Round coloured ears cover the two sides of a toy robot's head, so 100,000 are needed a year. Each sits on a flat about 42 mm across, whose outer face is the datum, over a 37 mm hole through a 2.2 mm wall; the head's two halves meet on the hole's centre line and close round the part during assembly. From that line the wall of each half leans 1° inward, as its draft. Children will grip it, so it must hold at a pull of 70 N and survive a fall from 1 m on its side, and its colour may not rub off.

Since the head closes round the part, a groove can hold it without screw or glue. I mould a hollow dome in blue ABS, 42.6 mm across and 9.5 mm high, with a 2 mm wall at its crown. Below its rim a neck of 36.8 mm passes the hole with 0.1 mm of play a side, and a 1.2 mm flange of 39 mm sits inside the head, 1 mm wider than the hole all round.

The groove is 2.65 mm wide for the 2.2 mm wall, whose lean takes up another 0.34 mm at the flange's edge, so the halves close without pinching, with 0.1 mm to spare. A pull of 70 N spreads over about 145 mm² of neck, or 0.5 MPa. The part is fully round, so it fits either side at any angle. Two slides form the groove, and the gate lies on the rim between them.

The part in CadQuery (millimetres):

```python
"""Ear cap."""

import cadquery as cq

WALL = 2
RIB = 1.2
HEAD_WALL = 2.2
EAR_R = 21.3
EAR_HIGH = 9.5
EAR_BORE, EAR_NECK, EAR_FLANGE = 17, 18.4, 19.5  # radii
EAR_GROOVE = HEAD_WALL + 0.45

ear = (
    cq.Workplane("XZ")
    .moveTo(0, EAR_HIGH)
    .spline([(10, 8.4), (17.5, 5.6), (20.6, 3), (EAR_R, 0)], tangents=[(1, 0), (0.03, -1)], includeCurrent=True)
    .lineTo(EAR_NECK, 0)
    .lineTo(EAR_NECK, -EAR_GROOVE)
    .lineTo(EAR_FLANGE, -EAR_GROOVE)
    .lineTo(EAR_FLANGE - 0.1, -EAR_GROOVE - RIB)
    .lineTo(EAR_BORE + 0.2, -EAR_GROOVE - RIB)
    .lineTo(EAR_BORE, 3.5)
    .spline([(10, 6.3), (0, EAR_HIGH - WALL)], tangents=[(-1, 0.6), (-1, 0)], includeCurrent=True)
    .close()
    .revolve(360, (0, 0, 0), (0, 1, 0))
)

result = ear
```
